This part joins the flat head of a twelve-channel pipette to its handle, so that the head turns to any angle but stays square. Measured from the end of the handle's spigot, a bore of 12.46 mm runs 14 mm up into the spigot, narrowing at 0.6° a side, and the spigot's end face is 16.2 mm across; below it a nut's lip of 11.9 mm bore lies at 3.9 mm and must leave 1.5 mm for a rubber ring of 11.5 mm bore; from 7 to 20 mm two housing halves close round the part with an 11.42 mm bore, broken from 13.5 to 17 mm by a rib with a hexagonal opening 9.96 mm across flats. A 7 mm pushrod slides through the middle, loading tips pushes the head up with 108 N, end nozzles stand 49.5 mm off the axis, ethanol vapour is present, and 8,000 a year are needed.

Three tasks lie one above the other: a journal guides, a flange takes the thrust, and a hexagon holds the housing.

The journal is 13.7 mm long and follows the spigot's taper with 0.06 mm of play. That allows about 0.06 / 13.7 × 49.5 = 0.2 mm of tilt at an end nozzle; half the length would allow twice as much. The 2.4 mm flange passes the 108 N to the spigot's end, so the nut's thread doesn't carry it.

The groove, 9.8 mm across flats and 3.5 mm wide, stops the housing from turning and from sliding. The housing's rib bears on its upper shoulder with 108 / (104 − 86) = 6 MPa. About 1 mm of wall is left between the flats and the bore.

PBT-GF30 is stiff and much lighter than aluminium. The mould parts down the middle because of the groove, but a slide forms the journal without a seam. The bore is 7.4 mm at mid-length and widens to both ends, so two cores can draw.

The model, in OpenSCAD:

```openscad
// Stem. The flange takes the thrust, the journal above it keeps the head square to the handle.
// Its origin is its lower end, 20 mm below the end of the handle's spigot, and Z points up to the handle.

$fn = 96;

DRAFT = 0.6;
SLOPE = tan(DRAFT);
NECK_Z0 = 82;
PUSHROD_D = 7;
HANDLE_Z = 125;  // the handle's lower face, where the spigot starts; like NECK_Z0, a height above the nozzles' ends
SPIGOT_L = 23;
SPIGOT_END_D = 16.2;
JOURNAL_D = 12.4;
JOURNAL_L = 13.7;
STEM_D = 11.5;
STEM_FLANGE_H = 2.4;
STEM_AF = 9.8;
STEM_GROOVE = [3, 6.5];
STEM_L = HANDLE_Z - SPIGOT_L - NECK_Z0;

r = STEM_D / 2;
flange = SPIGOT_END_D / 2;
journal = JOURNAL_D / 2;
bore = PUSHROD_D / 2 + 0.2;
top = STEM_L + JOURNAL_L;
flare = SLOPE * top / 2;
tip = journal - SLOPE * JOURNAL_L;

difference() {
    rotate_extrude()
        polygon([
            [bore + flare, 0],
            [r, 0],
            [r, STEM_L - STEM_FLANGE_H],
            [flange, STEM_L - STEM_FLANGE_H],
            [flange, STEM_L],
            [journal, STEM_L],
            [tip, top - 0.5],
            [tip - 0.3, top],
            [bore + flare, top],
            [bore, top / 2]
        ]);

    // hexagon that keys it to the housing
    translate([0, 0, STEM_GROOVE[0]])
        linear_extrude(STEM_GROOVE[1] - STEM_GROOVE[0])
            difference() {
                circle(STEM_D);
                circle(STEM_AF / 2 / cos(30), $fn = 6);
            }
}
```
